One plate carries a whole bench machine that opens wafer pods; 50 a year. Datum: table axis and top face, y rearward.

- Table pedestal: pilot 89.85 across, 2 high, on the axis; M5 at (±39.95, ±39.95); dowel at (0, -56.5).
- Two parallel 15 mm rails: x ±55, y 165 to 565, M4 every 60.
- Bearing posts, y 161.65 and 559.5: M5 at x ±9, dowels at ±19.
- Motor plate, y 610.2: M4 at ±14, dowels at ±24.
- Motor pillars: M4 at x -115.6 and -91.6, y ±31.
- Posts, motor plate and pillars have threaded feet. All dowels are 4 mm.
- Feet: M5 at (±100, -100) and (±100, 560).
- Covers: 269.96 wide inside, ends touching at y -176.48 and 669.48, M4 screws 6.7 below the top.
- Electronics and cable ties: M3 and M4 from above, by the wiring layout.

The rest weighs 19 kg; two people lift the machine, at most 32.

Rails, screw posts and table must keep their places to each other, so they all stand on one flat piece. I rout it from aluminium tooling plate, 269.36 x 845.96 x 12.7. That is 26.9 x 84.6 x 1.27 cm x 2.7 g = 7.8 kg. Steel would weigh 22.7 kg and take the machine to about 42.

The width leaves the covers 0.3 a side. At 12.7 thick, the M4 threads in the edges keep 4 of metal below them.

Each rail lies in a seat 1 deep. The seat's inner edge, at x ±47.5, touches the rail and aligns it; the outer side has 1 free. The seats are 412 long, so that their R5 corners clear the rail's ends.

The pedestal's seat is 90 across and 2.5 deep. The 2 high pilot can't reach its floor, so the pedestal rests on the top face.

Screws for posts, motor plate and pillars come from below, with their heads sunk in counterbores. Dowel holes of 3.98 grip the 4 mm pins.

The model, in CadQuery:

```python
"""Base plate."""

from math import cos, pi, radians, sin, sqrt, tan
import cadquery as cq

AFT = (0, 1, 0)
FORE = (0, -1, 0)
SIDES = (-1, 1)


def grid(dx, dy, x=0, y=0):
    """The four corners of a rectangle about x, y."""
    return [(x + i * dx / 2, y + j * dy / 2) for i in SIDES for j in SIDES]


def bolt_circle(d, count, start=0):
    return [(d / 2 * cos(a), d / 2 * sin(a)) for a in (radians(start + 360 * k / count) for k in range(count))]


def belt_centres(length, pitch, large, small):
    """Centre distance of two toothed pulleys under a belt of that pitch length."""
    free = length - pitch * (large + small) / 2
    return (free + sqrt(free**2 - 2 * (pitch * (large - small) / pi) ** 2)) / 4


SHEET = 1.52
PLATE_10 = 9.53
PLATE_13 = 12.7
PLATE_19 = 19.05
DOWEL_GRIP = 0.02
SEAT_LEAD = 0.5  # the chamfer at seats and shaft ends
DOWEL = 4
DOWEL_TIGHT = DOWEL - DOWEL_GRIP
PITCH = {3: 0.5, 4: 0.7, 5: 0.8, 8: 1, 10: 1.5}  # M8 is fine
CLEAR = {3: 3.4, 4: 4.5, 5: 5.5}
COUNTERBORE = {3: (6, 3.3), 4: (8, 4.4), 5: (10, 5.4)}
WIDTH = 273
FRONT = -178
REAR = 671
HALF = WIDTH / 2
INNER = HALF - SHEET
COVER_PLAY = 0.3  # a side between the covers and what they go over, for the powder and the bends' scatter
BASE_HALF = INNER - COVER_PLAY
FOOT_H = 14
BED = FOOT_H + PLATE_13
FEET = grid(200, 660, y=230)
SKIRT_SCREW_Z = 20
FRONT_SKIRT_Y, REAR_SKIRT_Y = (-151, 142), (194, 420, 646)
WINDOW_AT = (-70, 390)
FACE, DOCKED = 406, 166  # SEMI E62: the docked face lies 166 from the wafer axis
STROKE, OVERTRAVEL = FACE - DOCKED, 1
RAIL_X, RAIL_Y, RAIL_LENGTH, RAIL_PITCH, RAIL_SEAT = 55, 365, 400, 60, 1
RAIL = (15, 15)
RAIL_POCKET = (RAIL[0] + 1, RAIL_LENGTH + 12)
RAIL_HOLES = [RAIL_PITCH * k for k in range(-3, 4)]
CARRIAGE_L = 130
CARRIAGE_Y = 479
BUFFER_H = 5
FRONT_POST = CARRIAGE_Y - CARRIAGE_L / 2 - STROKE - OVERTRAVEL - BUFFER_H  # the faces that look at the carriage
REAR_POST = CARRIAGE_Y + CARRIAGE_L / 2 + OVERTRAVEL + BUFFER_H
POST_SCREW_X = 9
POST_DOWEL_X = 19
POST_Y = (FRONT_POST - PLATE_13 / 2, REAR_POST + PLATE_19 / 2)
POST_SCREWS = [(s * POST_SCREW_X, y) for y in POST_Y for s in SIDES]
SLIDE_MOTOR_Y = 615
MOTOR_PLATE_SCREW_X = 14
MOTOR_PLATE_DOWEL_X = 24
MOTOR_PLATE_Y = SLIDE_MOTOR_Y - PLATE_10 / 2
MOTOR_PLATE_SCREWS = [(s * MOTOR_PLATE_SCREW_X, MOTOR_PLATE_Y) for s in SIDES]
PEDESTAL_DOWEL = (0, -56.5)
BASE_DOWELS = [(s * POST_DOWEL_X, y) for y in POST_Y for s in SIDES] + [(s * MOTOR_PLATE_DOWEL_X, MOTOR_PLATE_Y) for s in SIDES] + [PEDESTAL_DOWEL]
FLAG_L = 20
END_SENSORS = (CARRIAGE_Y - STROKE - FLAG_L / 2 + 1, CARRIAGE_Y + FLAG_L / 2 - 1)
SENSOR_PITCH = 19
SENSOR_BEAM = 12
CHAIN_X = 104
CHAIN_MOVING = 540
CHAIN_FIXED = CHAIN_MOVING - STROKE / 2
CHAIN_SCREW_Y = (-15, -6)  # from each end link's joint
PEDESTAL_PILOT = 90
PILOT_H = 2
PEDESTAL_SCREWS = bolt_circle(113, 4, 45)
TABLE_BELT_PITCH = 5
TABLE_TEETH = 72
TABLE_MOTOR_TEETH = 18
TABLE_BELT = 450
TABLE_MOTOR_X = -belt_centres(TABLE_BELT, TABLE_BELT_PITCH, TABLE_TEETH, TABLE_MOTOR_TEETH)
INDEX_R = 63.5
INDEX_X = INDEX_R + SENSOR_BEAM
INDEX_BRACKET_SCREWS = [(INDEX_X + 14, s * 9) for s in SIDES]
PILLAR_Y = 31
PILLAR_SCREW_PITCH = 24
PILLAR_SCREWS = grid(PILLAR_SCREW_PITCH, 2 * PILLAR_Y, x=TABLE_MOTOR_X)
BOARD_EDGE = 5
CONTROLLER, CONTROLLER_AT = (180, 80), (0, 108)
CONTROLLER_HOLES = [(x, s * (CONTROLLER[1] / 2 - BOARD_EDGE)) for x in (BOARD_EDGE - CONTROLLER[0] / 2, 0, CONTROLLER[0] / 2 - BOARD_EDGE) for s in SIDES]
CONTROLLER_SCREWS = [(CONTROLLER_AT[0] + u, CONTROLLER_AT[1] + v) for u, v in CONTROLLER_HOLES]
DRIVERS = [(-85, 630, -90), (-40, -140, 90)]
DRIVER_PITCH = 79
DRIVER_SCREWS = [(x - s * DRIVER_PITCH / 2 * sin(radians(a)), y + s * DRIVER_PITCH / 2 * cos(radians(a))) for x, y, a in DRIVERS for s in SIDES]
EYE_W = 11
EYE_BRACKET_X = WINDOW_AT[0] - EYE_W / 2
EYE_CRANK = 6
EYE_BRACKET_SCREWS = [(EYE_BRACKET_X - EYE_CRANK - 14, WINDOW_AT[1] + s * 11) for s in SIDES]
INLET_X = 84
INLET_Y = REAR - SHEET
INLET_SCREWS = [(INLET_X + s * 36, INLET_Y - 14) for s in SIDES]
BRACKET_SCREWS = EYE_BRACKET_SCREWS + INLET_SCREWS + INDEX_BRACKET_SCREWS
BASE_WAYS = {  # each harness's saddles on the base plate: x, y and the way the wires run
    "supply": [(82, y, 90) for y in range(185, 576, 130)],
    "slide driver": [(-112, y, 90) for y in range(180, 541, 120)],
    "table driver": [(68, 35, -90), (68, -35, -90), (30, -76, 180)],
    "table motor": [(-76, -55, -90)],
    "end sensors": [(-27, y, 90) for y in range(185, 426, 80)],
    "door sensor": [(-92, y, 90) for y in (210, 290)],
    "cushion sensor": [(94, y, 90) for y in (210, 335)],
    "head signals": [(106, y, 90) for y in (195, 320)],
    "head power": [(118, y, 90) for y in (210, 335)],
}
BASE_TIES = [(x, y) for ways in BASE_WAYS.values() for x, y, _ in ways]


def tapped(m, depth, mouths, out):
    """Blind threads; the tap drill goes three pitches deeper."""
    r = (m - PITCH[m]) / 2
    drill_depth = depth + 3 * PITCH[m]
    thread = (
        cq.Workplane("XZ")
        .polyline([
            (0, 0),
            (m / 2, 0),
            (m / 2, -depth),
            (r, -depth),
            (r, -drill_depth),
            (0, -drill_depth - r / tan(radians(59))),
        ])
        .close()
        .revolve(360, (0, 0, 0), (0, 1, 0))
        .val()
    )
    return cq.Workplane("XY").newObject([thread.moved(cq.Plane(mouth, normal=out).location) for mouth in mouths])


def counterbores(m, points):
    """Screw head seats in the underside."""
    d, depth = COUNTERBORE[m]
    return cq.Workplane("XY", origin=(0, 0, -PLATE_13)).pushPoints(points).circle(d / 2).extrude(depth)


# Origin: on the top face
plate = (
    cq.Workplane("XY")
    .moveTo(0, (FRONT + REAR) / 2)
    .rect(2 * BASE_HALF, REAR - FRONT - 2 * SHEET)
    .extrude(-PLATE_13)
    .edges("|Z")
    .fillet(3)
)

# rail seats, whose inner edges align the rails
rail_seats = (
    cq.Workplane("XY")
    .pushPoints([(s * (RAIL_X + 0.5), RAIL_Y) for s in SIDES])
    .rect(*RAIL_POCKET)
    .extrude(-RAIL_SEAT)
    .edges("|Z")
    .fillet(5)
)
plate = plate.cut(rail_seats)

# pedestal pilot with its lead-in
plate = (
    plate.pushPoints([(0, 0)])
    .hole(PEDESTAL_PILOT, PILOT_H + 0.5)
    .faces(">Z")
    .edges(cq.selectors.RadiusNthSelector(-1))
    .chamfer(SEAT_LEAD)
)

# dowel holes and through threads
plate = (
    plate.pushPoints(BASE_DOWELS)
    .hole(DOWEL_TIGHT)
    .pushPoints(FEET + PEDESTAL_SCREWS)
    .hole(5)
    .pushPoints([(s * RAIL_X, RAIL_Y + y) for s in SIDES for y in RAIL_HOLES] + DRIVER_SCREWS + BRACKET_SCREWS)
    .hole(4)
    .pushPoints([(s * SENSOR_PITCH / 2, y) for y in END_SENSORS for s in SIDES] + [(CHAIN_X, CHAIN_FIXED + y) for y in CHAIN_SCREW_Y] + CONTROLLER_SCREWS + BASE_TIES)
    .hole(3)
)

# screws from below
plate = (
    plate.pushPoints(POST_SCREWS)
    .hole(CLEAR[5])
    .cut(counterbores(5, POST_SCREWS))
    .pushPoints(PILLAR_SCREWS + MOTOR_PLATE_SCREWS)
    .hole(CLEAR[4])
    .cut(counterbores(4, PILLAR_SCREWS + MOTOR_PLATE_SCREWS))
)

# skirt screws in the edges
for s in SIDES:
    plate = plate.cut(tapped(4, 10, [(s * BASE_HALF, y, SKIRT_SCREW_Z - BED) for y in FRONT_SKIRT_Y + REAR_SKIRT_Y], (s, 0, 0)))
plate = plate.cut(tapped(4, 10, [(0, FRONT + SHEET, SKIRT_SCREW_Z - BED)], FORE))
plate = plate.cut(tapped(4, 10, [(0, REAR - SHEET, SKIRT_SCREW_Z - BED)], AFT))

result = plate
```
